- It joins a rail carriage, a toothed belt and a plate that carries microplates, and travels 157 mm along x. 1,500 a year.
- Datum: middle of the carriage's top; y toward the rear, z up (mm).
- Carriage: four M3 threads, 3.5 deep, at (±10, ±10).
- Carrying plate: top face z 11, rear edge y -14, M3 threads at (0, -32) and (±16, -20).
- A wall stands at y -25 to -21. The bracket passes through its slot, whose top is at z 23 and which allows 68 mm of width.
- Belt: 6 wide, 1 thick, centred at y 24. The upper run, underside z 21.1, is gripped by a 1.5 mm clamp plate with screws at (±12, 24 ±6.5). The lower run, z 8 to 9, must pass freely.
- Home sensor: a 5 mm gap centred at y 35.5, open upward from z -9; beam at x 23 in the home position.
- Loads: 50 N down at y -175; belt pull 16 N.
- Splashes of buffer are possible.

All the interfaces lie one behind another and can share one section along the travel. So the bracket is a 48 mm slice of an aluminium extrusion, drilled and anodised. A year's need is only 1,500 x 48 mm = 72 m of bar, plus saw cuts.

From front to rear the section has:

- **A nose,** 11 mm thick, on the carrying plate. Its top is 1 mm below the wall's slot, so its three screws are countersunk.
- **Two legs,** 7 mm wide, on the carriage's screw rows. The hand's 50 N tips the bracket about the front row: 50 x 165 / 20 = 412 N, or 206 N on each rear screw.
- **An 8 mm web** over the belt's lower run. It has a groove 0.8 mm deep for the upper run; the belt is 1 mm thick, so the clamp squeezes it. The web's thickness gives the clamp screws their thread.
- **A flag,** 3 mm thick, hanging into the sensor's 5 mm gap with 1 mm free on each side. It needs no separate part and no adjustment.

CAD program (OpenSCAD, mm):

```openscad
// Carrier bracket, drawn in the whole machine's coordinates:
// the middle of the carriage's top lies at [68, 197, 26].

$fn = 96;
eps = 0.01;

FOOT_H = 10;
NEST = [79, 86, 43];
CARRIER_Z = [-9, 8, 12];  // tray on the carrying plate, from its nest's floor: underside (level with the plate's), rim, raised left end
SHEET = 3;
FLOOR = FOOT_H + SHEET;
RAIL_H = 13;
CARRIAGE_HOLES = 20;
SLIDE_X = 68;
RAIL_Y = 197;
BRACKET_W = 48;
BRACKET_TOP = 48;
BRACKET_NOSE = 157;
FLAG_Y = 232.5;
NOSE_SCREWS = [[SLIDE_X, 165], [SLIDE_X - 16, 177], [SLIDE_X + 16, 177]];
BELT_Y = 221;
BELT_T = 1;
CLAMP_HOLES = [for (x = [-12, 12], y = [-6.5, 6.5]) [x, y]];

function row(count, pitch, middle = 0) =
    [for (k = [0 : count - 1]) middle + (k - (count - 1) / 2) * pitch];

function moved(points, by) = [for (p = points) p + by];

CARRIAGE_SCREWS = [for (x = row(2, CARRIAGE_HOLES, SLIDE_X), y = row(2, CARRIAGE_HOLES, RAIL_Y)) [x, y]];
CLAMP_SCREWS = moved(CLAMP_HOLES, [SLIDE_X, BELT_Y]);

// In y and z: nose, two legs on the carriage, a groove for the belt and the home flag.
module bracket_section() {
    top = BRACKET_TOP;
    foot = FLOOR + RAIL_H;
    nose = NEST[2] + CARRIER_Z[0] + SHEET;
    web = BRACKET_TOP - 8;
    legs = row(2, CARRIAGE_HOLES, RAIL_Y);
    a = legs[0];
    b = legs[1];
    groove = BRACKET_TOP - 0.8 * BELT_T;
    polygon([
        [BRACKET_NOSE, nose], [a - 3.5, nose], [a - 3.5, foot], [a + 3.5, foot],
        [a + 3.5, web], [b - 3.5, web], [b - 3.5, foot], [b + 3.5, foot],
        [b + 3.5, web], [FLAG_Y - 1.5, web], [FLAG_Y - 1.5, FLOOR + 6],
        [FLAG_Y + 1.5, FLOOR + 6], [FLAG_Y + 1.5, top],
        [BELT_Y + 4, top], [BELT_Y + 4, groove], [BELT_Y - 4, groove],
        [BELT_Y - 4, top], [BRACKET_NOSE, top]
    ]);
}

// Goes down from z = 0 and overlaps the faces at both ends.
module hole(d, depth) {
    translate([0, 0, -depth - eps])
        cylinder(h = depth + 2 * eps, d = d);
}

// 90 degree countersink, head diameter at z = 0.
module countersunk_hole(d, head_d, depth) {
    hole(d, depth);
    translate([0, 0, -head_d / 2])
        cylinder(h = head_d / 2 + eps, r1 = 0, r2 = head_d / 2 + eps);
}

module bracket() {
    difference() {
        translate([SLIDE_X - BRACKET_W / 2, 0, 0])
            rotate([90, 0, 90])
                linear_extrude(height = BRACKET_W)
                    bracket_section();

        for (p = CARRIAGE_SCREWS)
            translate([p[0], p[1], BRACKET_TOP])
                hole(3.4, 25);

        for (p = CLAMP_SCREWS)
            translate([p[0], p[1], BRACKET_TOP])
                hole(3, 8);

        for (p = NOSE_SCREWS)
            translate([p[0], p[1], BRACKET_TOP])
                countersunk_hole(3.4, 6.8, 12);
    }
}

bracket();
```
